Skeleton of the rubber-covered wedge that shuts a DN100 gate valve. Heights are from the bore's axis with the valve shut; widths are from the stem's axis.

- Finished sealing faces: 13.8 mm either side at axis height, sloping 8° each, wider upwards; lower edge radius 50.8. Rubber there is 4.5 mm thick, elsewhere 1.5.
- Finished stem hole: 24 mm, right through.
- Finished nut slot: floor at 55, 9.6 high, 55.2 long across the pipe, open on both faces, with a 32 mm throat above. The nut pulls or pushes with 13 kN.
- Two hard plastic caps slide on sideways, one at each side. Their hollow starts 53 mm out, is 9.2 mm wide there and 9.05 at its far end, and reaches 61.6 mm out and up to 22.6. Its floor rises outward at 35°, from 19.9 below the axis at the mouth. Each passes on 6.3 kN along the pipe.
- The bonnet's roof is equivalent to a height of 80. It is a dome 46 mm wide along the pipe, with its edges rounded to a radius of 22.
- Rubber is bonded on hot; water 115 °C.
- 4,000 a year.

The rubber hides this part, so only strength, bonding and the fit of the caps count. Ductile iron, sand cast flat, gives the shape cheaply; a core forms the stem hole, and the faces have 2° of draft. The head's underside, at height 33 in the disc's recesses, slopes 2° too, rising about 0.4 mm towards the faces; flat over some 10 mm of depth, it would tear the sand.

Apart from the side guides, the surfaces lie one rubber thickness inside the finished wedge: the sealing faces 9.3 mm from the middle at axis height, the lower edge at a radius of 46.3. The disc thins to a 6 mm web. A tube with a 4 mm wall surrounds the 27 mm stem hole.

Above the slot, two hooks 9.4 mm thick at mid-width take the nut's pull. The head tops out at 75.5, which leaves room for rubber below the roof.

The side guides are milled, because the caps need a close fit: 9.0 mm wide and out to 61.2. With 6.3 kN acting about 6 mm from the root, bending there is near 70 MPa.

CAD program (build123d, mm):

```python
"""Wedge core."""

import math
from functools import cache
from build123d import *

bore_d = 100
seat_half = 13
seat_angle = 8
seat_bow = 500
floor_angle = 55
pocket_half = 23.5
channel_half = 7
channel_l = 64
squeeze, seal_skin, skin, wedge_draft = 0.8, 4.5, 1.5, 2
disc_r, disc_z, panel_r, web_half, tube_d, stem_hole = 55, 1, 40, 4.5, 38, 24
guide_play, tip_play = 0.7, 1  # the plastic caps (shoes) meet the grooves that guide them in the valve's body before the wedge meets the stem
shoe_y = 53
shoe_top = 24
shoe_wall = 1.8
wing_half, guide_stock = 7.5, 2
head_half, head_l, head_z, head_top = 19.5, 43, 31.5, 77  # its hooks lift the wedge against the full pressure
nut_l = 54
nut_base = 9
nut_h = 26
nut_z, nut_play, nut_throat = 55, 0.6, 32  # the nut's slot
core_floor = bore_d / 2 + squeeze - seal_skin
shoe_half, shoe_tip = channel_half - guide_play, channel_l - tip_play
tenon_half, tenon_tip, tenon_top = (size - shoe_wall for size in (shoe_half, shoe_tip, shoe_top))


def tan(degrees):
    return math.tan(math.radians(degrees))


def floor_z(r, y):
    """The height at y of the slope that leaves a floor of radius r."""
    return (y * math.cos(math.radians(floor_angle)) - r) / math.sin(math.radians(floor_angle))


def floor_outline(r, half_l, top, arched=False):
    """Seen along the pipe: the bore's floor, running out at a tangent to upright sides."""
    y = r * math.cos(math.radians(floor_angle))
    z, knee = floor_z(r, y), floor_z(r, half_l)
    with BuildSketch(Plane.YZ) as outline:
        with BuildLine():
            ThreePointArc((-y, z), (0, -r), (y, z))
            Polyline((y, z), (half_l, knee), (half_l, top))
            if arched:
                ThreePointArc((half_l, top), (0, top + half_l), (-half_l, top))
            else:
                Line((half_l, top), (-half_l, top))
            Polyline((-half_l, top), (-half_l, knee), (-y, z))
        make_face()
    return outline.sketch


def lens(half):
    """What lies between two bowed, sloping faces that stand half from the wedge's middle."""
    with BuildPart() as between:
        Box(4 * pocket_half, 2 * channel_l, 2 * head_top + 2)
        for turn in (0, 180):
            with Locations(Rot(0, 0, turn) * Pos(half, 0, 0) * Rot(0, seat_angle, 0) * Pos(-seat_bow, 0, 0)):
                Cylinder(seat_bow, 4 * head_top, rotation=(0, 0, 180), mode=Mode.INTERSECT)
    return between.part


@cache
def wedge(face=0, rest=0, taper=0):
    """The wedge without its guides and stem hole, less a skin on the sealing faces and on the rest."""
    half, floor = seat_half + squeeze - face, bore_d / 2 + squeeze - face
    with BuildPart() as panel:
        with BuildSketch(Plane.YZ.offset(pocket_half)):
            Circle(panel_r + rest + 3)
        extrude(amount=web_half - rest - pocket_half, taper=10)
        fillet(panel.faces().sort_by(Axis.X)[0].edges(), 2 + rest)
    with BuildPart() as head:  # arched to clear the bonnet's dome; its faces are flush with the disc's here, and 3 mm further back once in rubber
        with BuildSketch(Plane.XZ) as arch:
            reach, low, top = head_half - rest, head_z + rest, head_top - rest
            rise = reach * tan(taper)  # the underside has draft too, from the middle towards the faces
            Polygon((0, low), (reach, low + rise), (reach, top), (-reach, top), (-reach, low + rise), align=None)
            fillet(arch.vertices().group_by(Axis.Y)[-1], head_half - rest - 1)
        extrude(amount=head_l, both=True)
        with BuildSketch(Plane.YZ):
            RectangleRounded(2 * (head_l - rest), 2 * (head_top - rest) + 2, 8 - rest)
        extrude(amount=pocket_half, both=True, taper=taper, mode=Mode.INTERSECT)
        add(lens(seat_half + squeeze - seal_skin + skin - rest), mode=Mode.INTERSECT)
    with BuildPart() as wings:  # they carry the guides
        with BuildSketch(Plane.YZ):
            with Locations([(s * (shoe_y + shoe_wall - rest - 5), shoe_top + skin - rest) for s in (1, -1)]):
                RectangleRounded(10, shoe_top, 1, align=(Align.CENTER, Align.MAX))
        extrude(amount=wing_half - rest, both=True, taper=taper)
    with BuildPart() as gate:
        add(lens(half))
        add([panel.part, panel.part.mirror(Plane.YZ)], mode=Mode.SUBTRACT)
        Cylinder(tube_d / 2 - rest, 2 * head_top, rotation=(0, 0, 90))
        extrude(floor_outline(floor, disc_r - rest, disc_z, arched=True), pocket_half, both=True, taper=taper, mode=Mode.INTERSECT)
        if not face:
            fillet(gate.edges(Select.NEW), 1)
        add([head.part, wings.part])
        for side in (1, -1):  # the slot for the nut
            with BuildSketch(Plane.YZ.offset(side * pocket_half)):
                with Locations((0, nut_z - rest)):
                    RectangleRounded(nut_l + 2 * (nut_play + rest), nut_base + nut_play + 2 * rest, 1 + rest, align=(Align.CENTER, Align.MIN))
                    Rectangle(nut_throat + 2 * rest, nut_h, align=(Align.CENTER, Align.MIN))
                if taper:
                    offset(amount=pocket_half * tan(taper), kind=Kind.INTERSECTION)
            extrude(amount=-side * pocket_half, taper=taper, mode=Mode.SUBTRACT)
    return gate.part


@cache
def core_blank():
    """The core as cast, solid, with stock on its two guides; these reach down to its floor."""
    with BuildPart() as core:
        extrude(floor_outline(core_floor, tenon_tip + guide_stock, tenon_top + guide_stock), tenon_half + guide_stock, both=True, taper=wedge_draft)
        Box(2 * pocket_half, 2 * shoe_y, 2 * head_top, mode=Mode.SUBTRACT)
        add(wedge(seal_skin, skin, wedge_draft))
    return core.part


@cache
def make_wedge_core():
    with BuildPart() as core:
        Box(2 * pocket_half, 2 * shoe_y, 2 * head_top)
        Box(2 * tenon_half, 2 * tenon_tip, 2 * tenon_top)
        add(core_blank(), mode=Mode.INTERSECT)
        Cylinder(stem_hole / 2 + skin, 2 * head_top, mode=Mode.SUBTRACT)
    return core.part


result = make_wedge_core()
```
